A vacuum gripper hangs from a robot by this part, which also closes its pump housing. With a carton it weighs up to 20 kg. People work beside it, and this edge may strike them.

Datum: the centre of the upper face, z down.
- Above, at (−30, 0): an adapter with a Ø29.9 spigot, 3 mm long, a Ø16 cable way, M5 threads at (−57, 0), (−3, 0) and (−30, ±27), and a 4 mm dowel at (−49.1, −19.1), 4 mm proud.
- Below: the housing, 258 × 178 mm, with M5 threads at (±119, ±79) and (0, ±81).
- At (50, 30): a breathing filter disc, Ø26 × 3.
- At (−42, 55.3): an M4 screw for a cable clip.

Nothing may overhang a 300 × 220 mm carton. 1,000 a year.

Whatever strikes a person should be blunt, so the rim is rounded 5 mm above and 3 mm below. That takes 8 mm of edge, and I choose 9.53 mm plate. At 264 × 184 mm it stands 3 mm beyond the housing all round, so this rim touches first.

The same thickness carries the load and hides the screws. The six M5 heads sit in counterbores 5.5 mm deep, with 4 mm of metal below. The adapter's four screws come from inside the housing and do not show.

A Ø30 recess, 4 mm deep, centres the adapter, and a dowel hole clocks it. The cable passes a Ø22 bore. The filter is pressed into a Ø25.8 seat over a second such bore. The plate is 6061-T6, laser cut, then drilled, rounded and painted. The recess and the dowel hole must be masked, as a coat of 0.06 mm on their walls would use up the 0.1 mm of play.

The part in CadQuery (millimetres):

```python
"""Gripper lid. Its rim is the first thing to meet a person, and is rounded all over."""

from math import cos, radians, sin
import cadquery as cq

CLEAR = {2.5: 2.9, 3: 3.4, 4: 4.5, 5: 5.5, 6: 6.6, 8: 9, 10: 11, 12: 13.5, 16: 18}
COUNTERBORE = {4: 8, 5: 9.5, 6: 11, 8: 14}
LEAD_IN = 0.5
EDGE_BREAK = 0.5
SMALL_PIN = dict(d=4, proud=4)
PIN_PLAY = 0.1
SPIGOT_H = 3
SEAL_GRIP = 0.2
CHANGER_BORE = 22
CHANGER_PCD = 54
CHANGER_START = 45
CHANGER_PILOT = 30
LID_EDGES = (5, 3)
LID, LID_T, LID_R, GRIPPER_X, GRIPPER_TURN = (264, 184), 9.53, 14, 30, -135
TUB_TOP = (258, 178)
FILTER_D, FILTER_T, FILTER_AT = 26, 3, (50, 30)
CLAMP_SCREW = 10
CLAMP_AT = (-47, 64)
CLAMP_TURN = 30


def polar(r, angle):
    return r * cos(radians(angle)), r * sin(radians(angle))


def circle_of(pcd, count, start=0.0):
    return [polar(pcd / 2, start + 360 * k / count) for k in range(count)]


def corners(w, h, at=(0, 0)):
    return [(at[0] + u * w / 2, at[1] + v * h / 2) for u, v in ((1, 1), (-1, 1), (-1, -1), (1, -1))]


def discs(points, d, depth):
    """Round cutters that stand on the lid's lower face."""
    return cq.Workplane("XY").pushPoints(points).circle(d / 2).extrude(depth)


def rims(body, *diameters):
    """The edges of the lower face's holes of these diameters."""
    return body.faces("<Z").edges("%CIRCLE").filter(
        lambda e: any(abs(e.radius() - d / 2) < 0.01 for d in diameters)
    )


CHANGER_SCREWS, CHANGER_PIN = circle_of(CHANGER_PCD, 4, CHANGER_START), [polar(CHANGER_PCD / 2, 90)]
LID_SCREWS = corners(TUB_TOP[0] - 20, TUB_TOP[1] - 20) + [(0, side * (TUB_TOP[1] / 2 - 8)) for side in (-1, 1)]
CLAMP_HOLE = [tuple(a + b for a, b in zip(CLAMP_AT, polar(CLAMP_SCREW, CLAMP_TURN - 90)))]


def on_lid(points):
    """Places measured from the adapter's axis, as they lie on the gripper's lid."""
    adapter = cq.Location((-GRIPPER_X, 0, 0), (0, 0, 1), -GRIPPER_TURN)
    return [(adapter * cq.Location((x, y, 0))).toTuple()[0][:2] for x, y in points]


lid = (
    cq.Workplane("XY")
    .box(*LID, LID_T, centered=(True, True, False))
    .edges("|Z").fillet(LID_R)
    .faces("<Z").edges().fillet(LID_EDGES[0])
    .faces(">Z").edges().fillet(LID_EDGES[1])
)

lid = lid.cut(discs([(-GRIPPER_X, 0)], CHANGER_PILOT, SPIGOT_H + 1))
lid = rims(lid, CHANGER_PILOT).chamfer(LEAD_IN)

lid = (
    lid.cut(discs([(-GRIPPER_X, 0), FILTER_AT], CHANGER_BORE, LID_T))
    .cut(discs([FILTER_AT], FILTER_D - SEAL_GRIP, FILTER_T))
    .cut(discs(LID_SCREWS + on_lid(CHANGER_SCREWS), CLEAR[5], LID_T))
    .cut(discs(LID_SCREWS, COUNTERBORE[5], 5.5))
)
lid = rims(lid, FILTER_D - SEAL_GRIP, COUNTERBORE[5]).chamfer(EDGE_BREAK)

# The hole that slips over a dowel.
lid = lid.cut(discs(on_lid(CHANGER_PIN), SMALL_PIN["d"] + PIN_PLAY, SMALL_PIN["proud"] + 1))
lid = lid.cut(discs(CLAMP_HOLE, 4, LID_T))

result = lid
```
